A glass culture vessel hangs by its flange in a three-legged stand, and this part joins the legs, the flange's soft cushion and the studs that hold the lid down. About the vessel's axis, the glass body is 138 mm across with a 3.5 mm radius under its 154 mm flange; the cushion, up to 159 mm across, lies on top; six M6 studs stand on a radius of 85 mm at 5° and every 60° from there, and three upright 8 mm legs end on a radius of 84 mm at 80°, 200° and 320°. Each stud pulls up with as much as 420 N, the filled vessel weighs about 100 N, and the whole stand goes into a 220 mm wide autoclave at 121 °C, with 300 built a year.

The ring takes steam and is welded to stainless legs, so it is 316L, laser-cut from 6 mm plate, then drilled, tapped and polished.

The bore is 145 mm. That is 3.5 mm clear of the glass body all round, and it is also where the radius under the flange ends, so the cushion is loaded only below flat glass. The outside is 186 mm, which leaves 5 mm of steel beyond the studs and 17 mm to the autoclave's wall.

The studs pull 10.25 mm outside the line where the flange bears, and this tries to roll the ring. The bending moment is 6 x 420 x 10.25 / 2π = 4,100 N mm. At a leg hole the section has 12.2 x 6² / 6 = 73 mm³, so the stress is 56 MPa. Plate of 3 mm would see four times that, above the 200 MPa or so at which 316L yields.

The leg holes are 8.3 mm for easy entry, each with about 15 mm of steel to the nearest stud.

The model, in build123d:

```python
"""Stand ring."""

from math import cos, radians, sin
from build123d import *

PLATE_D = 186
RING_T = 6
STUD_R, STUD_ANGLES = 85, range(5, 360, 60)
LEG_R = 84
LEG_D = 8
LEG_ANGLES = (80, 200, 320)
CUT = Mode.SUBTRACT
DOWN = (0, 0, -1)


def polar(r, angle):
    return r * cos(radians(angle)), r * sin(radians(angle))


def rod(d, z0, z1, at=((0, 0),), mode=Mode.ADD):
    with Locations(*[(x, y, (z0 + z1) / 2) for x, y in at]):
        Cylinder(d / 2, abs(z1 - z0), mode=mode)


def hole(at, along, d, depth, **more):
    """A drilled hole; more: tap, tap_depth, ream or countersink."""
    return dict(at=at, along=along, d=d, depth=depth, **more)


def drilled(holes):
    base = (Align.CENTER, Align.CENTER, Align.MIN)
    for h in holes:
        with Locations(Plane(h["at"], z_dir=h["along"])):
            Cylinder(h.get("ream", h["d"]) / 2, h["depth"], align=base, mode=CUT)
            if "tap" in h:
                Cylinder(h["tap"] / 2, h["tap_depth"], align=base, mode=CUT)
            if "countersink" in h:
                Cone(h["countersink"] / 2, 0, h["countersink"] / 2, align=base, mode=CUT)


STUDS = [polar(STUD_R, a) for a in STUD_ANGLES]
RING_HOLES = [hole((*p, RING_T), DOWN, 5, RING_T + 4, tap=6, tap_depth=RING_T + 2) for p in STUDS]
holes = RING_HOLES

with BuildPart() as ring:
    rod(PLATE_D, 0, RING_T)
    rod(145, 0, RING_T, mode=CUT)
    rod(LEG_D + 0.3, 0, RING_T, [polar(LEG_R, a) for a in LEG_ANGLES], CUT)
    drilled(holes)

result = ring.part
```
